A drawer keyboard has a touchpad with two click buttons, and one surround must hold them all in the steel deck. Take the centre of the deck's opening and its top face as datum, with y toward the screen. The opening is 72.6 x 66.6 mm with 2 mm corners, in 1 mm sheet.

The touchpad, 63 x 43 x 0.8 mm, lies at y=8 with its underside at z=-2.5; a chip 24 x 16 mm hangs 2 mm below it, with a lead. The buttons, 30 x 8.8 mm, stand at x=±16, y=-26, have lips 1 mm wider to front and back from z=-4.3 down, and must not fall out. Their circuit board has its top at z=-8.3 and small screw holes at x=±28, y=-17. Each press takes about 1.6 N, in a dry room. The closed lid leaves 7 mm above the deck, and 3,000 frames are wanted a year.

Pockets, bosses and a rim in one piece mean injection moulding, which 3,000 a year supports. I choose flame-retardant ABS, painted silver.

The rim is 81 x 73 mm and 1.2 mm high. It overlaps the deck by 3.2 mm or more all round, enough for tape, and hides the opening's cut edge. The body below is 72 x 66 mm, so it drops in with 0.3 mm a side.

The touchpad lies in a sunken bed at z = -2.5, with sloping edges that lead the finger in. A 47 x 27 mm opening in the bed clears the chip and its lead.

Each button comes up through an opening with 0.3 mm clearance a side. The frame's underside at z = -4 stands 0.3 mm over the lips and keeps the buttons captive. Two 5 mm bosses reach down to the circuit board, with 1.75 mm pilots for self-tapping screws. At the back the touchpad's bed begins at y = 31. The recess above it narrows on its way down, so I make it 64.4 mm in y, which brings its foot to y = 31.08; at 64 mm the foot would come to y = 30.88, and the 0.12 mm lip would catch on the mould. So nothing is undercut along z, and the mould needs no slides.

The part in OpenSCAD (millimetres):

```openscad
// Touchpad frame.

$fn = 96;

PAD_FRAME = [81, 73];
PAD_WINDOW = [72, 66];
PAD = [63, 43];
PAD_Y = 8;
BUTTON = [30, 8.8];
BUTTON_PLACES = [[-16, -26], [16, -26]];
BUTTON_BOARD_Z = -8.3;
PAD_FLOOR = -4;
BUTTON_HOLES = [[-28, -17], [28, -17]];

eps = 0.01;

// Hulls a round child set at the four corners of a rectangle.
module rounded(size, r) {
    hull()
        for (x = [-1, 1], y = [-1, 1])
            translate([x * (size[0] / 2 - r), y * (size[1] / 2 - r), 0])
                children();
}

// A rounded rectangle that narrows from z0 down to z1; its draft runs on eps above z0.
module drafted(size, r, z0, z1, taper, at = [0, 0]) {
    translate([at[0], at[1], z1])
        rounded(size, r)
            cylinder(
                h = z0 - z1 + eps,
                r1 = r - (z0 - z1) * tan(taper),
                r2 = r + eps * tan(taper)
            );
}

// The frame's plate: narrows upwards, with its top edge filleted.
module plate(size, r, h, taper, fillet) {
    steps = $fn / 4;
    cz = h - fillet;
    cx = r - cz * tan(taper) - fillet / cos(taper);
    rounded(size, r)
        rotate_extrude()
            polygon(concat(
                [[0, 0], [r, 0]],
                [for (i = [0:steps])
                    let (a = taper + (90 - taper) * i / steps)
                    [cx + fillet * cos(a), cz + fillet * sin(a)]],
                [[0, h]]
            ));
}

module touchpad_recess() {
    drafted([71, 64.4], 2.5, 1.2, -0.4, 35);  // its foot stays outside the touchpad's bed, so nothing is undercut
    drafted([PAD[0] + 3, PAD[1] + 3], 2, -0.4, -2.5, 30, [0, PAD_Y]);
    drafted([PAD[0] - 16, PAD[1] - 16], 2, -2.5, PAD_FLOOR - eps, 1, [0, PAD_Y]);  // for the pad's chip and lead
    for (at = BUTTON_PLACES)
        drafted([BUTTON[0] + 0.6, BUTTON[1] + 0.6], 1.3, -0.4, PAD_FLOOR - eps, 1, at);
}

module frame() {
    difference() {
        union() {
            plate(PAD_FRAME, 4, 1.2, 3, 0.5);
            drafted(PAD_WINDOW, 2, 0, PAD_FLOOR, 1);
            for (at = BUTTON_HOLES)
                translate([at[0], at[1], BUTTON_BOARD_Z])
                    cylinder(
                        h = PAD_FLOOR - BUTTON_BOARD_Z + eps,
                        r1 = 2.5 - (PAD_FLOOR - BUTTON_BOARD_Z) * tan(1),
                        r2 = 2.5 + eps * tan(1)
                    );
        }
        touchpad_recess();
        for (at = BUTTON_HOLES)
            translate([at[0], at[1], BUTTON_BOARD_Z - eps])
                cylinder(h = 6 + eps, d = 1.75);
    }
}

frame();
```
